Small free-turning rollers round a toy car's wheel have a soft tread that cannot run on a steel pin by itself. Each tread needs a bearing at both ends: 72 a car, 7.2 million a year.

- Tread: 35.4 mm long, bore 9 mm, 13.3 mm across at its end face. The bearing must stay in it without glue.
- Pin: plain steel, 2 mm across, pushed through both bearings after they are fitted, so it meets the second one blind from inside.
- A fixed lug faces the roller 2.3 mm beyond the tread's end; the roller may rub on it.
- The roller's barrel shape narrows to 12.5 mm across at 2 mm beyond the tread. Nothing may stand outside it, or it would touch the floor.
- Load: up to 34 N across the pin.
- Runs dry, in household dust.

At seven million a year the piece has to fall from a simple tool and go in without care. Acetal runs dry on steel and moulds quickly, so bearing, flange and sleeve are one piece.

The sleeve is 9.1 mm across at the flange, in a 9 mm bore, and tapers to start easily. The soft tread grips only its first 3.3 mm, and lightly: a bore moulded 0.1 mm too wide would not grip it at all. In the wheel the lugs keep the end in all the same, as the roller has only 0.6 mm of play between them. Before that only the grip holds it, while the pin coming from inside pushes the second end outward. So with a wide bore the piece as drawn misses the need to stay in without glue. The sleeve must be 9.4 mm across over its first 3 mm, with its tip as slim as now; a bore of 9.1 mm then still has 0.3 mm to grip. The sleeve is 7 mm long, so its tip meets the bore before the end has tilted by 2°.

The flange is 2 mm thick, which leaves 0.3 mm to the lug. It is 11.8 mm across with a rounded edge, inside the barrel's outline, so only the tread meets the floor.

The bore is 2.15 mm and only about 2.2 mm long, so the end can tilt by nearly 4° before it binds on the pin. Friction is low because the pin is thin and acetal slides well on steel. The load gives 34 / (2 × 2.2) = 7.7 MPa on it. Behind it the hollow sleeve closes in as a funnel. It leads a pin coming from inside into the bore, and it keeps the sleeve's wall to 1.3 mm at most. Between the funnel and the flange's outer face the piece is still about 3.4 mm thick, and that spot sets the cooling time.

The model, in CadQuery:

```python
"""Roller end. The white end of a roller: its sleeve is pressed into the tread, and a funnel leads the pin into the bore."""

import cadquery as cq

PIN_BORE = 2.15
TREAD_BORE = 9
RING_D, RING_T, RING_SLEEVE_L = 11.8, 2, 7

r, sleeve = RING_D / 2, TREAD_BORE / 2 + 0.05
ring = (
    cq.Workplane("XZ")
    .polyline([
        (PIN_BORE / 2, RING_T - 0.3),
        (PIN_BORE / 2 + 0.3, RING_T),
        (r, RING_T),
        (r, 0),
        (sleeve, 0),
        (sleeve - 0.03, -2.9),
        (sleeve - 0.2, -RING_SLEEVE_L + 0.6),
        (sleeve - 0.5, -RING_SLEEVE_L),
        (sleeve - 1.2, -RING_SLEEVE_L),
        (sleeve - 1.35, -2.3),
        (PIN_BORE / 2, -0.5),
    ])
    .close()
    .revolve(360, (0, 0), (0, 1))
    .faces(">Z")
    .edges(cq.selectors.RadiusNthSelector(-1))
    .fillet(1)
)

result = ring
```
